Design a drone's landing leg: a straight strut that the user pulls out of two clamped sockets.

With the leg home, the socket floors face each other 293.5 mm apart. The upper socket is fixed to the frame; the lower one is on the skid, which hangs on this leg alone and comes off along it. Each socket is 34 mm deep, with an octagonal bore of 26.24 × 40.24 mm, corners cut by 7 mm. Screw heads stand 5 mm up from the floor, within 21.5 × 26.5 mm about the axis. A locking peg, 3 mm square, swings in through one 40 mm wide side, 27 mm from each floor and 7 mm off the middle. Seen from that side, it is off to opposite edges at the two ends. It needs a 5.5 mm hole.

A hard landing bends the leg with 170 N m at the upper socket's mouth, across the 26 mm depth. Users will fit it any way round. The right-hand leg also carries a flat antenna, 14 × 70 mm and 3 mm thick, glued along the wide side opposite the pegs, which faces the body; its middle is 220 mm from the upper floor. 120 a year, outdoors.

Bending across the shallow depth decides this part. The leg is a hollow octagon, 26 × 40 mm, sawn to 293.5 mm from extruded 6061-T6 with a 1.5 mm wall. At the peg holes about 1,080 mm³ of section is left, so 170 N m gives 157 MPa, against 240 MPa at yield. A 1 mm wall in softer 6063-T6 would reach about 224 MPa there and yield. The 23 × 37 mm bore clears the screw heads.

Only two peg holes are used at a time, but four are drilled, in a jig. The second pair, on the opposite side, is placed so that the pattern repeats when the leg is turned half round or end for end. No wrong way to fit a bare leg remains. The right-hand leg, with its antenna, still has three: the holes let it lock with the antenna facing outward or near the top. That leg must be marked "inside" and "down" beside the antenna before it is handed over.

Anodising protects the surface that slides in the sockets.

The model, in CadQuery:

```python
"""Leg."""

from math import sqrt
import cadquery as cq

TUBE_W, TUBE_H, TUBE_CHAMFER, TUBE_R = 26, 40, 7, 3
LEG_WALL = 1.5
LEG_L = 303.5
SOCKET_L = 39
SOCKET_BASE = 5
LUG_H = 14
LUG_Y = 27
PEG_AT = 34
PEG_HOLE = 5.5
CAM_Z = SOCKET_L - LUG_H / 2
SIDES = (1, -1)


def tube_prism(length, grow=0.0):
    """The tube's outline, grown all round, extruded along x."""
    return (
        cq.Workplane("YZ")
        .rect(TUBE_W + 2 * grow, TUBE_H + 2 * grow)
        .extrude(length)
        .edges("|X").chamfer(TUBE_CHAMFER + grow * (2 - sqrt(2)))
        .edges("|X").fillet(TUBE_R + grow)
    )


LEG_TUBE_L = LEG_L - 2 * SOCKET_BASE
LEG_HOLES = [(CAM_Z - SOCKET_BASE, LUG_Y - PEG_AT), (LEG_TUBE_L - CAM_Z + SOCKET_BASE, PEG_AT - LUG_Y)]


def make_leg():
    tube = tube_prism(LEG_TUBE_L).cut(tube_prism(LEG_TUBE_L, -LEG_WALL))
    for s in SIDES:
        holes = (
            cq.Workplane("XZ", origin=(0, s * TUBE_W / 2, 0))
            .pushPoints([(x, s * z) for x, z in LEG_HOLES])
            .circle(PEG_HOLE / 2)
            .extrude(s * LEG_WALL)
        )
        tube = tube.cut(holes)
    return tube


result = make_leg()
```
